Background: a round-sided platform rises through the top cover of a clean-room robot. A panel on each side must keep hands out and grease in. Radii are from the platform's axis, heights from its underside when fully raised; it sinks 60 mm from there.
- Platform edge: radius 271.5 mm, with M4 threads 6 mm up, at the middle of the side and 30 degrees to each side of it.
- Cover: round opening of radius 277 mm, its upper face 36 mm below the underside.
- A disc turns above, its underside 49 mm up.
- At both ends the panel meets a flat panel. That one's inner face is 186.5 mm from the axis, and its side faces are 197 mm out.
- It is seen and wiped, and hands may touch its edges.
- 400 a year.

This is part of a cylinder, so it is cut flat from 1.5 mm DC01 and rolled; no press tool is needed. With its inside on the platform's edge, the outside has a radius of 273 mm. That leaves 4 mm to the cover's opening, enough to run free and too narrow for a finger.

Height decides whether the lift stays closed. The panel hangs 47 mm below the platform's underside, so fully raised it still reaches 11 mm into the cover. Its top stops 3 mm below the turning disc. Together that makes 93 mm.

The arc of 86 degrees ends 186 mm from the axis, just inside the flat panel's face, with a gap of about 2 mm. Three screws hold it to the platform's edge. Their heads pass the cover's opening too as the platform sinks, so they are M4 button heads (ISO 7380): 2.2 mm high, they leave 1.8 mm of the 4 mm. A cap head, 4 mm high, would leave nothing. All edges are broken, because hands reach them, and powder coat gives a surface that can be wiped.

The model, in CadQuery:

```python
"""Shroud side.

z is measured from the floor, with the platform fully raised: its underside lies at z = 321. The aprons are the flat panels at both ends.
The edges are broken by 0.3, which is left undrawn.
"""

import math
import cadquery as cq

SHROUD_R, APRON_Y, APRON_Z, SHROUD_T = 273, 188, (294, 367), 1.5
SHROUD_Z, SHROUD_SCREW_A = (274, APRON_Z[1]), (-30, 0, 30)  # fully raised, its round sides still reach 11 into the top cover
PLATFORM_Z = 321
PLATFORM_T = 12
CLEAR = {3: 3.4, 4: 4.5, 5: 5.5, 6: 6.6, 8: 9, 10: 11}

SHROUD_SCREW_Z = PLATFORM_Z + PLATFORM_T / 2

SHROUD_ANGLE = 2 * math.degrees(math.asin((APRON_Y - SHROUD_T - 0.5) / SHROUD_R))

low, high = SHROUD_Z
side = (
    cq.Workplane("XZ")
    .moveTo(SHROUD_R - SHROUD_T, low)
    .rect(SHROUD_T, high - low, centered=False)
    .revolve(SHROUD_ANGLE, (0, 0, 0), (0, 1, 0))
    .rotate((0, 0, 0), (0, 0, 1), -SHROUD_ANGLE / 2)
)

screw_hole = (
    cq.Workplane("YZ", origin=(SHROUD_R - 2 * SHROUD_T, 0, SHROUD_SCREW_Z))
    .circle(CLEAR[4] / 2)
    .extrude(3 * SHROUD_T)
)
for a in SHROUD_SCREW_A:
    side = side.cut(screw_hole.rotate((0, 0, 0), (0, 0, 1), a))

result = side
```
